This part shares one vacuum line among four suction cups and joins the gripper's shaft flange to its arm plate. Datum: the shaft axis and the lower joint face, with angles from X.

**Air, 60 kPa vacuum.** M5 fittings, outlets at 45, 135, 225 and 315°, inlet at 270°. Seats are 19.5 mm out and axes 4.25 mm up. Studs enter 2.9 mm; gaskets are 7 mm across. Outlet hexagons are 7 mm across flats, with the arms directly below.

**Flange above.** 40 mm disc with an 8 H7 bore. M3 screws reach 6 mm down on a 30 mm circle at 70, 160, 250 and 340°. Pin hole 2.7 mm at 25°.

**Plate below.** 8 mm bore, on which it swings for setting. M5 screws reach 7.5 mm up on a 20 mm circle at 0 and 180°. A 2.7 mm groove stops on a pin at 90°.

This part carries both 2.5 × 6 mm pins, each standing out 2 mm. Torque is 1.5 N m. Keep it light. 500 a year.

Five air paths have to meet without breaking into any screw hole. A solid disc, turned from 6061-T6 bar, does this with 3 mm radial drillings that meet at the centre.

It is 40 mm across and 8.5 mm high. An outlet hexagon, 8.1 mm across corners, then clears the arm by 0.2 mm. Each port gets a milled flat, because a gasket will not seal on the round rim.

The given angles leave 3 mm of wall between the drillings and the M5 threads, and 1.4 mm between the inlet port and the nearest M3 thread.

A 7.96 × 2 mm pilot on each face centres the neighbours. All upright holes go right through from above, so they share one set-up. Both pins are pressed in from that side, 4 mm deep. The stop pin's hole is opened to 2.7 mm for its upper 4.5 mm, so the pin slides down to its press fit. Either pin can be driven out again.

CAD program (OpenSCAD, mm):

```openscad
// Cross manifold.

$fn = 96;
eps = 0.01;

M3 = 3;
M5 = 5;
M5_CORE = 4.2;
DOWEL_SEAT = 4;
PIN_PRESS = 2.48;  // reamed for a press fit on the dowel
PIN_SLIP = 2.7;  // drilled; its play takes up the error between pilot and dowel
LEAD_IN = 0.3;
DRILL_POINT = 140;
JIG_DRILL_POINT = 118;
DISC_D = 40;
BORE_D = 8;  // bore of the flange and of the plate, which the pilots centre
BOLT_CIRCLE = 30;
BOLT_ANGLE = 20;
BOLT_ANGLES = [for (k = [0:3]) BOLT_ANGLE + 90 * k];
PIN_ANGLES = [for (a = BOLT_ANGLES) a + 45];
TOP_DOWEL_ANGLE = PIN_ANGLES[1];
MANIFOLD_H = 8.5;
PORT_FLAT = 19.5;  // a flat behind each fitting's hexagon seats its gasket
PORT_Z = MANIFOLD_H / 2;
PORT_THREAD = 4.2;  // M5 x 0.8 pneumatic port
PORT_DRILL = 5.5;
GALLERY_D = 3;
PILOT_D = BORE_D - 0.04;  // one pilot on each face
PILOT_H = 2;
FIXING_CIRCLE = 20;  // plate screws and stop dowel, from the first arm, midway between galleries
FIXING_ANGLES = [135, 315];
STOP_ANGLE = 45;
INLET_ANGLE = -90;
CROSS_ARMS = [45, 135, 225, 315];
CROSS_SLIT = -130;

rim = DISC_D / 2;
pilot = PILOT_D / 2;
top = MANIFOLD_H + PILOT_H;

function polar(circle, angle) = circle / 2 * [cos(angle), sin(angle)];

function point_length(d, point = DRILL_POINT) = d / 2 / tan(point / 2);

// A drilled hole down from z = 0: [diameter, depth] steps, widest first, ending in the drill's point.
module drilling(steps, point = DRILL_POINT) {
    last = steps[len(steps) - 1];
    rotate_extrude()
        polygon([
            [0, eps],
            for (i = [0:len(steps) - 1])
                let (d = steps[i][0],
                     z = i == 0 ? -eps : steps[i - 1][1] + point_length(steps[i - 1][0] - d, point))
                each [[d / 2, -z], [d / 2, -steps[i][1]]],
            [0, -last[1] - point_length(last[0], point)]
        ]);
}

// A hole down from z = 0, right through the manifold.
module hole(d) {
    translate([0, 0, -MANIFOLD_H - eps])
        cylinder(h = MANIFOLD_H + 2 * eps, d = d);
}

// A through hole with a 90 degree countersink.
module countersunk_hole(r, sink_r) {
    hole(2 * r);
    translate([0, 0, r - sink_r])
        cylinder(h = sink_r - r + eps, r1 = r, r2 = sink_r + eps);
}

module port() {
    drilling([[M5, PORT_THREAD], [M5_CORE, PORT_DRILL], [GALLERY_D, PORT_FLAT + eps]],
             point = JIG_DRILL_POINT);
}

module disc() {
    rotate_extrude($fn = 192)
        polygon([
            [0, -PILOT_H], [pilot - LEAD_IN, -PILOT_H], [pilot, LEAD_IN - PILOT_H], [pilot, 0], [rim, 0],
            [rim, MANIFOLD_H], [pilot, MANIFOLD_H], [pilot, top - LEAD_IN], [pilot - LEAD_IN, top], [0, top]
        ]);
}

difference() {
    disc();

    for (a = [each CROSS_ARMS, INLET_ANGLE])
        rotate([0, 0, a])
            translate([PORT_FLAT, 0, PORT_Z])
                rotate([0, 90, 0]) {
                    // flat seat for the gasket
                    translate([-DISC_D / 2, -DISC_D / 2, 0])
                        cube(DISC_D);
                    port();
                }

    // All upright holes go right through from above, and both dowels are pressed in from there
    translate([0, 0, MANIFOLD_H]) {
        for (a = BOLT_ANGLES)
            translate(polar(BOLT_CIRCLE, CROSS_SLIT + a))
                hole(M3);
        for (a = FIXING_ANGLES)
            translate(polar(FIXING_CIRCLE, CROSS_ARMS[0] + a))
                hole(M5);
        translate(polar(BOLT_CIRCLE, CROSS_SLIT + TOP_DOWEL_ANGLE))
            countersunk_hole(PIN_PRESS / 2, PIN_PRESS / 2 + LEAD_IN);
        translate(polar(FIXING_CIRCLE, CROSS_ARMS[0] + STOP_ANGLE)) {
            countersunk_hole(PIN_PRESS / 2, PIN_SLIP / 2 + LEAD_IN);
            drilling([[PIN_SLIP, MANIFOLD_H - DOWEL_SEAT]]);
        }
    }
}
```
